A swinging arm finds its home when this part, turning with the arm's gear wheel, enters a slotted optical switch. It lies on the wheel's upper face, centred by a 12 mm spigot and set in angle by a 2 mm pin at a radius of 12 mm; at home that pin points at the switch. The switch's fork reaches from 19 to 25 mm from the axis, and its slot spans from 1 mm below the wheel's face to 2 mm above it. The arm can run 3° past home and must still be seen there, and within its 87° sweep a fixed pillar stands 25 mm from the axis. One goes into each of 400 machines a year.

The slot leaves 2 mm above the wheel's face, so a sheet of 1 mm runs in its middle with 1 mm on either side. A flat laser-cut piece can lie straight on the wheel, with no bend to set.

Its tongue reaches 24 from the axis: 5 mm into the fork, and 1 mm short of both the fork's back and the pillar. It is 4 wide, which at a radius of 21 covers 5° to each side of the middle, more than the 3° of overrun.

The bore of 12.1 centres it on the spigot. The pin's hole is reamed to 2.03 after cutting, because play there shifts the home position. The body narrows toward the tongue and stays within 9.5 mm of the axis on the far side. Stainless steel 304 stays clean without a coat, and tumbling takes off the laser's burr.

CAD program (FreeCAD, mm):

```python
"""Swing flag."""

import math
import FreeCAD as App
import Part
from FreeCAD import Vector


def outline(points):
    """A face within corners (x, y, corner radius)."""
    arcs, edges = [], []
    for before, corner, after in zip(points[-1:] + points, points, points[1:] + points[:1]):
        p = Vector(*corner[:2])
        a, b = (Vector(*before[:2]) - p).normalize(), (Vector(*after[:2]) - p).normalize()
        half = a.getAngle(b) / 2
        reach = corner[2] / math.tan(half)
        middle = p + (a + b).normalize() * (corner[2] * (1 / math.sin(half) - 1))
        arcs.append((p + a * reach, middle, p + b * reach))
    for u, v in zip(arcs, arcs[1:] + arcs[:1]):
        edges.append(Part.Arc(*u).toShape())
        edges.append(Part.LineSegment(u[2], v[0]).toShape())
    return Part.Face(Part.Wire(edges))


FLAG_T = 1
SWING_FLAG, FLAG_PIN_R, FLAG_BORE = [(-9, -9, 8), (4, -9, 8), (17, -2, 1), (24, -2, 0.5), (24, 2, 0.5), (17, 2, 1), (4, 9, 8), (-9, 9, 8)], 12, 12.1
FLAG_PIN_HOLE = 2.03  # diameter, reamed

flag = outline(SWING_FLAG).extrude(Vector(0, 0, FLAG_T))
flag = flag.cut(Part.makeCylinder(FLAG_BORE / 2, FLAG_T + 1, Vector(0, 0, -0.5)))
flag = flag.cut(Part.makeCylinder(FLAG_PIN_HOLE / 2, FLAG_T + 1, Vector(FLAG_PIN_R, 0, -0.5)))

result = flag
Part.show(result)
```
